Anglers set how freely the spool of this baitcasting reel runs by turning one part with finger and thumb, often wet. It presses on the end of the spool's shaft. Heights are from the plate's outer face.

- A fixed bushing carries it: a 6.6 mm collar up to 1.8 mm, a 5 mm groove with a 5 × 1 mm O-ring up to 3.2 mm, then an M6 × 0.5 thread up to 5.6 mm.
- The 1.95 mm shaft ends at 6.75 mm. Between it and the part lie a hard disc (5.3 × 0.5 mm), then a rubber pad (4.5 × 1 mm). A 6 × 1 mm felt washer must hold both in.
- From 0.05 mm of play at each end of the shaft, the part must screw in 0.4 mm, giving up to 60 N, and back out at least two turns without creeping.
- A button and rivet heads stand up to 3.5 mm high, 7.7 mm from the axis.
- Rain; 50,000 a year.

The part is a blind cap, turned from C360 brass and chromed. Set to the stated play, its mouth stands 0.9 mm off the plate, which leaves room for the 0.4 mm of tightening.

From the mouth inward, a plain 6.7 mm bore runs over collar and O-ring. It squeezes the ring from 1 to 0.85 mm, and that friction holds the setting. The bore is 2.7 mm deep, so the ring still grips nearly three turns out, and a 0.25 mm chamfer leads it in. Then come the thread and a 5.5 mm bore, 7.4 mm deep in all, where pad and disc lie loose and the felt grips.

The grip is a knurled band 11.5 mm across with 60 fine teeth. It sits at the outer end, more than 2 mm above the button and rivets, while the body below is 9 mm across, which leaves about 3 mm beside them. A low dome closes the end.

The part in FreeCAD (millimetres):

```python
"""Tail cap. z = 0 is its mouth, 0.9 mm off the plate's outer face at the stated play; +z points away from the plate."""

import math

import FreeCAD as App
import Part
from FreeCAD import Vector

FINE = 0.5
BUSH_THREAD = 6
COLLAR_D = 6.7
RING_BORE = 2.7
TAIL_CAP_D = 9
TAIL_CAP_H = 7
TAIL_CAP_DEPTH = 7.4
TAIL_CAP_TAPPED = 5.5
TAIL_CAP_DOME_D = 10.5
TAIL_CAP_DOME = 1.3
LEAD_IN = 0.25
KNURL_D, KNURL_W, KNURL_DEPTH, KNURL_COUNT = 11.5, 1.6, 0.2, 60


def rod(d, z0, z1):
    return Part.makeCylinder(d / 2, z1 - z0, Vector(0, 0, z0))


def domed(d, z, rise):
    """A spherical crown on the round face at z."""
    r = ((d / 2) ** 2 + rise**2) / (2 * rise)
    latitude = math.degrees(math.asin((r - rise) / r))
    return Part.makeSphere(r, Vector(0, 0, z + rise - r), Vector(0, 0, 1), latitude, 90, 360)


def star(tip_d, root_d, count, z):
    points = []
    for k in range(2 * count):
        r = (tip_d, root_d)[k % 2] / 2
        a = math.pi * k / count
        points.append(Vector(r * math.cos(a), r * math.sin(a), z))
    return Part.Face(Part.makePolygon(points + [points[0]]))


knurl = star(KNURL_D, KNURL_D - 2 * KNURL_DEPTH, KNURL_COUNT, TAIL_CAP_H - KNURL_W).extrude(Vector(0, 0, KNURL_W))
cap = knurl.fuse(rod(TAIL_CAP_D, 0, TAIL_CAP_H))
cap = cap.fuse(domed(TAIL_CAP_DOME_D, TAIL_CAP_H, TAIL_CAP_DOME))
cap = cap.removeSplitter()
cap = cap.cut(rod(COLLAR_D, 0, RING_BORE))
cap = cap.cut(Part.makeCone(COLLAR_D / 2 + LEAD_IN, COLLAR_D / 2, LEAD_IN))  # leads the friction ring in
cap = cap.cut(rod(BUSH_THREAD, 0, TAIL_CAP_TAPPED))
cap = cap.cut(rod(BUSH_THREAD - FINE, 0, TAIL_CAP_DEPTH))

result = cap.removeSplitter()
Part.show(result)
```
